- What it does: closes the gap between a vehicle's flat side wall and its hollow outer panel, round the left rear wheel arch, so that spray stays out of the hollow.
- Datum: x rearward from the rear axle, z up from the road, depth outward from the wall's outer face.
- Arch edge of the panel: upright at x = −263, then a 205 mm radius, then level at z = 392.
- Panel's inner skin: 7 mm deep at z = 150, 18 at z = 187 and 77 at z = 392. Towards the tail it runs back in round a soft corner: 77 mm at x = 125, 73 at x = 158, 62 at x = 180 and 10 at x = 220. The panel must come off sideways without rubbing.
- Fender: 207 mm radius about x = 0, z = 176, with a brim 2.8 mm thick against the wall that reaches up to z = 389.
- The wall is 2 mm aluminium sheet.
- Load: thrown water and grit only.
- 50 a year.

Only spray loads this piece, so it can be thin. A strip of 1.5 mm 5052 follows the arch in one bend and can be welded to the aluminium wall, which leaves no seam for water.

It starts at z = 150, rolls round at 205 mm inside radius and ends at x = 220, about 640 mm in all. It stays 9 mm above the fender's crown and 3 mm above its brim.

Its outer edge follows the panel's slope: about 6 mm deep at the foot, 16 where the curve starts and 75 along the top. That leaves 1.1 to 1.4 mm to the panel's skin, so the panel lifts off freely. Towards the tail the strip narrows to 7 mm to keep clear of the panel's rear facet. Its edge follows the skin's soft corner there: 75 mm deep at x = 120, 74 at x = 140, 69 at x = 165, 62 at x = 178 and 7 at x = 220, which keeps it within 3 mm of the skin and still clear of it. A plainer edge, cut straight from 66 mm deep at x = 158 to 4 at the end, would leave a slot up to 13 mm wide and let spray into the hollow.

All of this outline is laser-cut in the flat, so rolling is the only forming step and no tool is needed.

The part in FreeCAD (millimetres):

```python
"""Left arch liner. x and z are the brief's; depth runs towards -y from the wall's outer face at y = -250."""

import math

import FreeCAD as App
import Part
from FreeCAD import Vector

HALF = 248  # the frame's half width
SHEET = 2
SKIN_Y = HALF + SHEET  # the plane of the side panels' rims
BODY = (-810, 232, 112, 834)  # front, rear, bottom, top
FIELD = (-530, 148, 495, 779)
DISH = 110  # the depth of a side panel
PANEL_WALL = 3.6
ARCH_X = -263
ARCH_Z = 392
WHEEL_ARCH_R = 205
ARCH_LINER_T, ARCH_LINER_FROM, ARCH_LINER_TO = 1.5, 150, 220
UP = Vector(0, 0, 1)
AFT = Vector(1, 0, 0)
LEFT = Vector(0, -1, 0)


def outline(points):
    """A flat face through corners."""
    return Part.Face(Part.makePolygon(points + points[:1]))


def make_left_arch_liner():
    """Closes the hollow of the side panel round the wheel arch."""
    def depth(z):
        return (z - BODY[2]) * DISH / (FIELD[2] - BODY[2]) - PANEL_WALL - 1.5

    knee = ARCH_Z - WHEEL_ARCH_R
    axis_x = ARCH_X + WHEEL_ARCH_R
    full = depth(ARCH_Z)

    # The upright leg below the bend
    low = depth(ARCH_LINER_FROM)
    foot = low + (depth(knee) - low) / (knee - ARCH_LINER_FROM + 1)
    leg = outline([
        Vector(ARCH_X, -SKIN_Y, ARCH_LINER_FROM),
        Vector(ARCH_X, -SKIN_Y, knee),
        Vector(ARCH_X, -SKIN_Y - depth(knee), knee),
        Vector(ARCH_X, -SKIN_Y - foot, ARCH_LINER_FROM),
    ]).extrude(AFT * -ARCH_LINER_T)

    # The bend, a quarter ring
    def on_bend(radius, degrees):
        a = math.radians(degrees)
        return Vector(axis_x + radius * math.cos(a), -SKIN_Y, knee + radius * math.sin(a))

    inner, outer = WHEEL_ARCH_R, WHEEL_ARCH_R + ARCH_LINER_T
    ring = Part.Wire([
        Part.Arc(on_bend(inner, 180), on_bend(inner, 135), on_bend(inner, 90)).toShape(),
        Part.LineSegment(on_bend(inner, 90), on_bend(outer, 90)).toShape(),
        Part.Arc(on_bend(outer, 90), on_bend(outer, 135), on_bend(outer, 180)).toShape(),
        Part.LineSegment(on_bend(outer, 180), on_bend(inner, 180)).toShape(),
    ])
    bend = Part.Face(ring).extrude(LEFT * full)

    # Its edges stand square to the sheet
    rise = (full - depth(knee)) / (ARCH_Z - 1 - knee) * WHEEL_ARCH_R
    centre = Vector(axis_x, -SKIN_Y - depth(knee), knee)

    def edge(radius):
        ellipse = Part.Ellipse(centre + Vector(0, -rise, radius), centre + Vector(-radius, 0, 0), centre)
        return ellipse.toShape(-0.05, math.pi / 2 + 0.05)

    beyond = Part.makeRuledSurface(edge(inner - 5), edge(outer + 5)).extrude(LEFT * DISH)
    bend = bend.cut(beyond)

    # The flat top
    top = Part.makeBox(ARCH_LINER_TO - axis_x, full, ARCH_LINER_T, Vector(axis_x, -SKIN_Y - full, ARCH_Z))
    # Towards the tail its edge follows the soft corner of the panel's skin
    rear = [Vector(ARCH_LINER_TO - ahead, -SKIN_Y - deep, 0) for ahead, deep in ((108, 76), (80, 74), (55, 69), (42, 62), (0, 7), (-5, 7), (-5, DISH), (108, DISH))]
    top = top.cut(outline(rear).extrude(UP * BODY[3]))

    return leg.multiFuse([bend, top]).removeSplitter()


result = make_left_arch_liner()
Part.show(result)
```
